The thumb of a prosthetic hand swings through 83 degrees about an axis along the hand and closes through 60 degrees about a second axis, 14 mm from the first. Both joints need one flexible cover that keeps out dirt and fingers. From the hand's base, with the middle line as the other datum, its opening in the palm's skin runs from 7 to 61 mm on the thumb's side, and from 7 to 32.5 mm on across the palm to about 27 mm beyond the middle line. At the other end it closes on the thumb's neck, roughly 20 mm across, between 45 and 52 mm from the closing axis; a grip sleeve begins at 52 mm. The motors have little torque to spare, so it mustn't resist them much. It is washed daily and must come off for repairs. One per hand, 120 hands a year.

A cover that follows two axes at once has to stretch and fold, so I mould it in chloroprene, 2 mm thick. The mould has two halves and a core in the shape of palm and thumb, from which the boot is stripped.

It is moulded with the thumb at about half swing and a third closed. From there the swing moves it at most 48 degrees one way and the closing 40, instead of the full travel from one end.

A cone tapers from 38 mm wide at the palm to about 23 mm at the neck. There its inside is up to 0.6 mm smaller than the neck, but only at the lip: 4 mm further in the two barely touch on the gripping side, and at 45 mm the boot stands 0.3 mm clear there. Over the 7 mm that averages about 0.25 mm. With 2 N/mm² for soft chloroprene it presses with 2 x 0.25 / 10.5 x 2 / 10.5 = 0.009 N/mm² on 460 mm², and holds about 4 N at a friction of 1. At the far end of the swing the side toward the palm stretches by some 15 %, and a strip of it 20 mm wide and 1.5 mm thick pulls with 2 x 0.15 x 30 = 9 N. So its own stretch doesn't hold it: the last 4 mm of the lip must be bonded to the neck as well, with the skirt's adhesive. The model below doesn't have this bond yet: its lip is still only a stretch fit. At the palm a flat skirt with a raised rim, 2.3 mm wide, fills the opening and is bonded with an adhesive that peels.

Shallow hexagonal cells thin the skin so that it bends easily. Four ribs round the cone and an arch at its root, 2.2 mm wide, hold its shape between the folds.

The part in build123d (millimetres):

```python
"""Thumb boot. A raised net of hexagons and ribs, over both thumb axes and the front of the wrist."""

import functools
import math
from bisect import bisect
from itertools import accumulate
from build123d import *

CUT, KEEP = Mode.SUBTRACT, Mode.INTERSECT
ALONG_Y = Rot(-90, 0, 0)
FLIP = Rot(180, 0, 0)
PALM = ((-2, -26, 26, -26, 26, 2, 0), (8, -26, 26, -26, 26, 2, 0), (18, -27.5, 28.5, -25.5, 24.5, 2.1, 0), (28, -29.5, 32, -25.5, 21.5, 2.2, 0, 1, 0),
        (38, -33, 35, -25, 18.5, (2.6, 2.4), 0, 2, 1), (50, -37, 37, -24, 17, (3, 2.6), 0, 3, 2.5), (65, -41, 37, -23, 16.5, (3.3, 2.7), 1, 3, 4.5),
        (80, -44, 36, -21, 16.5, (3.6, 2.9), 2, 2.5, 5), (92, -45.5, 35, -18, 16.5, (3.8, 3.2), 3, 2, 5), (104, -45.5, 32.5, -15, 16.5, (4, 4.2), 3, 1.5, 4))
VALLEYS, VALLEY_WIDTH = (-25.5, -7.3, 10.7), 3.5
THUMB = ((44, -11.5, 11.5, -19, 5, 2.4), (58, -11, 11, -18.5, 3.5, 2.3), (72, -9.5, 9.5, -17.5, 0.5, 2.1), (82, -8, 8, -17, -1.5, 2.1), (96, -7, 7, -16, -3.5, 2.1))
THUMB_BOOT = ((-23, -19, 19, -27, 14, 2.1), (8, -19, 19, -24.5, 15.5, 2.1), (20, -17, 17, -22, 13, 2.2), (36, -13.5, 13.5, -20.4, 8.5, 2.4), (52, -11.6, 11.6, -19.4, 4.6, 2.4))
BOOT_DOME = 20
THUMB_DOME = 8
BOOT_STRETCH = 0.6
RUBBER_WALL = 2
BOOT_PLAN, BOOT_LOW, BOOT_EDGE = ((7, 60), (7, -21.5, 8), (32.5, -27, 5), (32.5, 1, 7), (61, 1, 6), (61, 60)), -6, 11.5
RIM_WIDTH = 2.3
NET_WIDTH = 0.9
CELL_DEPTH = 0.7
RIB_WIDTH = 2.2
RIB_HEIGHT = 0.7
BOOT_RIBS, WRIST_RIB, BOOT_ARCH, BOOT_CELLS, PALM_CELLS = (26, 34, 42, 50.5), 16, (-3, -1, 16.7), (18, 13), (30, 15)
THUMB_AXIS = (39, 18, 3)
THUMB_REACH = 14
THUMB_TURN = 32
THUMB_LIFT = 52


def sin(degrees):
    return math.sin(math.radians(degrees))


def cos(degrees):
    return math.cos(math.radians(degrees))


def outline(*corners):
    """A flat face through corners (x, y), or (x, y, radius) where one is rounded."""
    face = Face(Wire.make_polygon([c[:2] for c in corners]))
    for x, y, radius in (c for c in corners if len(c) > 2):
        face = face.fillet_2d(radius, [face.vertices().sort_by_distance((x, y, 0))[0]])
    return face if face.normal_at().Z > 0 else -face


def upright(face, z0, z1):
    """A plan extruded along Z."""
    return Solid.extrude(Pos(0, 0, z0) * face, (0, 0, z1 - z0))


def block(x0, x1, y0, y1, z0, z1):
    return Solid.make_box(x1 - x0, y1 - y0, z1 - z0, Plane((x0, y0, z0)))


def turned(*profile):
    """A piece revolved about Z from its half section (diameter, z)."""
    with BuildPart() as part:
        with BuildSketch(Plane.XZ):
            add(outline(*((d / 2, *rest) for d, *rest in profile)))
        revolve(axis=Axis.Z)
    return part.part


def tube(bore, outside, z0, z1):
    return turned((bore, z0), (outside, z0), (outside, z1), (bore, z1))


def section(x, y0, y1, z0, z1, above, below, mid, tilt, dip, flute, points=12):
    """The outline across X, widest at height mid. above, below: 2 an ellipse, 5 nearly square.
    The top rises by tilt toward y1 and sinks by dip in its middle; flute is the depth of the valleys between the knuckles."""
    edges = []
    for high, power, top in ((z1 - mid, above, 1), (z0 - mid, below, 0)):
        fine = []
        for k in range(241):
            u = math.copysign(abs(cos(k * 0.75)) ** (2 / power), 120 - k)
            y, rise = (y0 + y1 + (y1 - y0) * u) / 2, abs(sin(k * 0.75)) ** (2 / power) if 0 < k < 240 else 0
            valley = flute * sum(math.exp(-abs((y - at) / VALLEY_WIDTH) ** 1.6) for at in VALLEYS)
            fine.append(Vector(x, y, mid + rise * (high + (tilt * u - dip * (1 - u * u) ** 2 - valley / 3 if top else valley))))
        run = [0, *accumulate((b - a).length for a, b in zip(fine, fine[1:]))]
        spots = [(bisect(run, s := run[-1] * k / points) - 1, s) for k in range(1, points)]
        through = [fine[0], *(fine[i] + (fine[i + 1] - fine[i]) * ((s - run[i]) / (run[i + 1] - run[i])) for i, s in spots), fine[-1]]
        ways = [Vector(0, 0, math.copysign(run[-1] / points, way * high)) for way in (1, -1)]
        edges.append(Edge.make_spline(through, ways, parameters=list(range(points + 1)), scale=False))
    return Wire(edges)


def filled(row):
    """A row with what it leaves off."""
    fullness = row[5] if isinstance(row[5], tuple) else (row[5], row[5])
    return (*row[:5], *fullness, row[6] if len(row) > 6 else (row[3] + row[4]) / 2, *(*row[7:], 0, 0, 0)[:3])


def dome(row, depth):
    """Rows that close an end over depth."""
    x, y0, y1, z0, z1, above, below, mid = row[:8]
    y = (y0 + y1) / 2
    return [(x + depth * (1 - math.sqrt(1 - f * f)), y + (y0 - y) * f, y + (y1 - y) * f, mid + (z0 - mid) * f, mid + (z1 - mid) * f, above, below, mid, 0, 0, 0)
            for f in (0.1, 0.25, 0.4, 0.55, 0.7, 0.8, 0.9, 0.96, 1)]


def even(rows, count):
    """Rows at even steps, on curves through the given ones that never overshoot them."""
    steps = [math.hypot(b[0] - a[0], max(abs(v - u) for u, v in zip(a[1:5], b[1:5]))) for a, b in zip(rows, rows[1:])]
    rates = [[(v - u) / h for u, v in zip(a, b)] for a, b, h in zip(rows, rows[1:], steps)]
    slopes = [rates[0], *([2 * p * q / (p + q) if p * q > 0 else 0 for p, q in zip(a, b)] for a, b in zip(rates, rates[1:])), rates[-1]]
    out = []
    for i in range(count):
        s, k = i * sum(steps) / (count - 1), 0
        while k < len(steps) - 1 and s > steps[k]:
            s, k = s - steps[k], k + 1
        t, h = s / steps[k], steps[k]
        out.append([(1 + 2 * t) * (1 - t) ** 2 * a + t * (1 - t) ** 2 * h * p + t * t * (3 - 2 * t) * b + t * t * (t - 1) * h * q
                    for a, b, p, q in zip(rows[k], rows[k + 1], slopes[k], slopes[k + 1])])
    return out


def laid(rows, wall=0, start=0, end=0, count=18):
    """The rows of a body, wall further in, with domes of depth start and end."""
    rows = [filled(r) for r in rows]
    near = [(rows[max(k - 1, 0)], rows[min(k + 1, len(rows) - 1)]) for k in range(len(rows))]
    rows = [(r[0], *(r[i] + wall * math.hypot(1, (b[i] - a[i]) / (b[0] - a[0])) * (1 if i % 2 else -1) for i in range(1, 5)), *r[5:]) for r, (a, b) in zip(rows, near)]
    if start:
        rows = dome((rows[0][0] + wall, *rows[0][1:]), start - wall) + rows[1:]
    if end:
        rows = rows[:-1] + dome((rows[-1][0] - wall, *rows[-1][1:]), wall - end)[::-1]
    return even(rows, count)


@functools.cache
def body(rows, wall=0, start=0, end=0, count=18, points=12):
    """A smooth solid along X through rows; with wall, the same solid so much further in (further out, if negative)."""
    return Solid.make_loft([section(*r, points) for r in laid(rows, wall, start, end, count)])


def honeycomb(solid, around, along, wanted):
    """The shallow hexagonal cells of a boot, as cutters with hollow floors: around a lofted solid and along it, where wanted(middle) says so."""
    top, bottom = sorted(solid.faces().filter_by(GeomType.BSPLINE).sort_by(SortBy.AREA)[-2:], key=lambda f: -f.position_at(0.5, 0.5).Z)
    turned_round = (top.position_at(0, 0.5) - bottom.position_at(0, 0.5)).length < 1
    place = lambda u, v: (top, u % 2, v) if u % 2 < 1 else (bottom, 2 - u % 2 if turned_round else u % 2 - 1, v)
    cells = []
    for i in range(around):
        for j in range(1, along - i % 2):
            u, v = (i + 0.25) * 2 / around, (j + i % 2 / 2) / along
            face, *at = place(u, v)
            middle = face.position_at(*at)
            if not wanted(middle):
                continue
            plane = Plane(middle, z_dir=face.normal_at(middle))
            spots = [place(u + cos(60 * k) * 4 / 3 / around, v + sin(60 * k) / math.sqrt(3) / along) for k in range(6)]
            corners = [plane.to_local_coords(f.position_at(a, b)) for f, a, b in spots]
            crown = sum(c.X ** 2 + c.Y ** 2 for c in corners) / max(-2 * sum(c.Z for c in corners), 1)
            cell = upright(outline(*((c.X, c.Y) for c in (c - c.normalized() * NET_WIDTH * 0.6 for c in corners))), -3, 0.9)
            cells.append(plane * (cell - Pos(0, 0, -crown - CELL_DEPTH) * ALONG_Y * Solid.make_sphere(crown)))
    return cells


CARRIER_PLACE = Pos(*THUMB_AXIS) * Rot(-THUMB_TURN, 0, 0)
THUMB_PLACE = CARRIER_PLACE * Pos(0, 0, THUMB_REACH) * Rot(0, -THUMB_LIFT, 0) * FLIP


def thumb_body(wall=0):
    return body(THUMB, wall, end=THUMB_DOME, count=20)


def palm_body(wall=0):
    return body(PALM, wall, count=16)


def plan_zone(plan, inset=0, z0=-40, z1=60):
    face = outline(*plan)
    return upright(Face(face.outer_wire().offset_2d(-inset)) if inset else face, z0, z1)


def boot_zone(inset=0):
    return plan_zone(BOOT_PLAN, inset, BOOT_LOW + inset) - block(0, 40, -40, 0, -20, BOOT_EDGE)


def rimmed(zone, field):
    """A piece of the palm's skin whose rim stands higher than its field."""
    with BuildPart() as patch:
        add(palm_body(-RIB_HEIGHT))
        add(zone, mode=KEEP)
        add(field - palm_body(), mode=CUT)
        add(palm_body(RUBBER_WALL), mode=CUT)
    return patch.part


def palm_cells(field, wanted):
    return [cell for cell in (whole & field for whole in honeycomb(palm_body(), *PALM_CELLS, wanted)) if cell]


def thumb_cone(wall=0):
    return THUMB_PLACE * body(THUMB_BOOT, wall, start=BOOT_DOME, count=20)


def boot_rib(x):
    row = min(laid(THUMB_BOOT, -RIB_HEIGHT, BOOT_DOME, count=200), key=lambda r: abs(r[0] - x))
    return THUMB_PLACE * Solid.extrude(Face(section(x - RIB_WIDTH / 2, *row[1:])), (RIB_WIDTH, 0, 0))


around_cone, above_palm, (x, z, radius) = thumb_cone(-2.5), palm_body(-2.2), BOOT_ARCH
field = boot_zone(RIM_WIDTH) - block(WRIST_RIB, WRIST_RIB + RIB_WIDTH, -17, 12, 0, 40)
arch = THUMB_PLACE * Pos(x, 0, z) * ALONG_Y * tube(2 * radius - RIB_WIDTH, 2 * radius + RIB_WIDTH, 3, 25)
ribs = [arch, *(THUMB_PLACE * block(x - RIB_WIDTH / 2, x + RIB_WIDTH / 2, -30, 30, -30, 30) for x in BOOT_RIBS)]
on_cone = honeycomb(thumb_cone(), *BOOT_CELLS, lambda p: not above_palm.is_inside(p) and (THUMB_PLACE.inverse() * Pos(p)).position.X > -17)
on_palm = palm_cells(boot_zone(RIM_WIDTH + 0.2) - block(WRIST_RIB - 0.2, WRIST_RIB + RIB_WIDTH + 0.2, -17.2, 12.2, 0, 40), lambda p: p.Z > 0 and 7 < p.X < 61 and (p.X < 33 or p.Y > 0) and not around_cone.is_inside(p))
with BuildPart() as gaiter:
    add(thumb_cone())
    add([arch & thumb_cone(-RIB_HEIGHT), *(boot_rib(x) for x in BOOT_RIBS)])
    add(palm_body(1.2), mode=CUT)
with BuildPart() as boot:
    add([rimmed(boot_zone(), field), gaiter.part])
    add(thumb_cone(RUBBER_WALL), mode=CUT)
    add(THUMB_PLACE * thumb_body(1 + BOOT_STRETCH), mode=CUT)
    add([*on_palm, *(part for cell in on_cone for part in cell.cut(*ribs).solids() if part.volume > 3)], mode=CUT)

result = boot.part
```
